- One piece a year for an indoor walking robot. It catches two servo horns that overrun, and must straddle a third servo.
- Datum: on the bulkhead's face, midway between two M3 threads 14 mm apart on a level line.
- Horn shafts: 26 mm each side, 13.5 mm up.
- Horns: 12 mm to the tip centre, hub radius 4.75, tip radius 3; they lie 13.6 to 16.6 mm off the face. They turn inward from upright and must stop at 70 degrees.
- Stall torque: 1 N m each.
- Middle servo: case 20 mm wide, centred, its underside 9.3 mm up, starting 2 mm off the face.
- A cable grommet in the bulkhead, 17 mm across its lip, is centred 13.3 mm up.
- The horn servos' cases begin 16 mm each side.
- Two more servos lie below, on the same face: their tops are 5 mm down, and their ears begin 2 mm each side.

A solid block would run into the middle servo, so this stop is a fork. The slot is 21 mm wide, 0.5 mm clear of the case on each side. Its floor is 4 mm up, which also passes under the grommet's lip at 4.8. The outside is 30.8 mm wide, 0.6 mm short of each outer servo, and that leaves arms 4.9 mm thick.

Each arm's tip is sloped to lie flat on the horn's flank at 70 degrees. A stalled servo presses there with about 95 N, of which 45 N pushes the arm inward. Over roughly 10 mm of height that is 460 N mm. The horn bears only on the last 2.9 mm of the arm's 16.5 mm length. If that strip carried it all alone, its root would have 11.6 mm³ and see about 40 MPa, a sixth of the alloy's yield of 240 MPa. The slot's 5 mm corner radii ease the root and suit a stout cutter.

I mill it from 6061-T6. It stands directly on the bulkhead, 16.5 mm long, held by two screws through 3.2 mm holes below the slot.

CAD program (CadQuery, mm):

```python
"""Front horn stop. The origin lies midway between the screws and midway along the block, 8.25 mm off the bulkhead's face; x runs square to that face, z up."""

import math
import cadquery as cq

SIDES = (1, -1)
M3_CLOSE = 3.2
HORN_STOP = 70
SPLINE = 5.9
HORN_TIP = 3
HORN_RIM = 1.8
LIFT_HORN = 12
FRONT_LIFT_X, FRONT_LIFT_Z = 26, 119  # the horns' shafts: out from the middle, and over the floor
STOP_LAND, STOP_OUT, STOP_EDGE = (10.6, 12.2), 16.5, 0.5  # a land's ends, inward from the servo's axis; the block's end, from the mounting face
STOP_FOOT = 4
FRONT_STOP_SCREW, FRONT_STOP_Z, FRONT_STOP_GAP, FRONT_STOP_CORNER = 7, 105.5, 21, 5  # the screws' distance from the middle and height over the floor; the slot's width and corner radius


def stop_land(axis_x, axis_z):
    """The outer and the inner end of the land on which the flank of a lift horn lies flat."""
    hub = SPLINE / 2 + HORN_RIM
    flank = math.radians(HORN_STOP) - math.asin((hub - HORN_TIP) / LIFT_HORN)
    return [(axis_x - inward, axis_z + (inward * math.cos(flank) - hub) / math.sin(flank)) for inward in STOP_LAND]


def stop_profile(axis_x, axis_z):
    """About the middle of its two screws, with a land for each of two horns."""
    outer, inner = stop_land(axis_x, axis_z)
    left = [(outer[0], -STOP_FOOT), outer, inner]
    return left + [(-x, z) for x, z in reversed(left)]


profile = stop_profile(FRONT_LIFT_X, FRONT_LIFT_Z - FRONT_STOP_Z)
length = STOP_OUT
screw = FRONT_STOP_SCREW

slot = (
    cq.Workplane("YZ")
    .center(0, STOP_FOOT + FRONT_STOP_GAP)
    .rect(FRONT_STOP_GAP, 2 * FRONT_STOP_GAP)
    .extrude(length, both=True)
    .edges("|X")
    .fillet(FRONT_STOP_CORNER)
)

block = (
    cq.Workplane("YZ")
    .polyline(profile)
    .close()
    .extrude(length / 2, both=True)
    .edges("|X and <Z")
    .chamfer(STOP_EDGE)
    .cut(slot)
    .faces(">X")
    .workplane(origin=(0, 0, 0))
    .pushPoints([(s * screw, 0) for s in SIDES])
    .hole(M3_CLOSE)
)

result = block
```
